- Spreads the force of a hold-down nut over the foam float of an underwater vehicle.
- The rod on its axis is 16 mm thick, with an M16 nut 24 mm across flats.
- The foam seat under it is a round recess, 96 mm across, with a 25 mm hole for the rod in its middle.
- Load: 1.6 kN, the rod's share of the float's lift. The lasting pressure on the foam should stay below 0.5 MPa.
- Sea water.
- 72 a year.

A standard washer of 30 mm would barely cover the 25 mm hole: 216 mm² of foam would carry 7 MPa. At 90 mm across, the disc bears on about 5,900 mm² and the pressure falls to 0.27 MPa. In the 96 mm recess it keeps 3 mm of room all round.

The nut pushes in the middle and the foam pushes back out to the rim, so the disc bends like a dish. Taken as a simple overhang beyond the nut, 6 mm of thickness keeps the stress near 70 MPa, and 6061-T6 yields at 276.

The hole is 17.5 mm, the usual clearance for M16. The disc is a flat blank with one hole, so it is cut by laser from sheet.

CAD program (build123d, mm):

```python
"""Tie disc."""

from build123d import *

THIN = 6
TIE_DISC = 90
CLEARANCE = {3: 3.2, 4: 4.5, 5: 5.5, 6: 6.6, 8: 9, 10: 11, 12: 13.5, 16: 17.5}
Z = Vector(0, 0, 1)
CUT = Mode.SUBTRACT


def boss(d, starts, way, length, mode=Mode.ADD):
    """Round bosses, or with CUT round holes."""
    add([Solid.make_cylinder(d / 2, length, Plane(start, z_dir=way)) for start in starts], mode=mode)


def through(d, spots, mode=CUT):
    boss(d, [(x, y, -500) for x, y in spots], Z, 1000, mode)


with BuildPart() as disc:
    Cylinder(TIE_DISC / 2, THIN, align=(Align.CENTER, Align.CENTER, Align.MIN))
    through(CLEARANCE[16], [(0, 0)])

result = disc.part
```
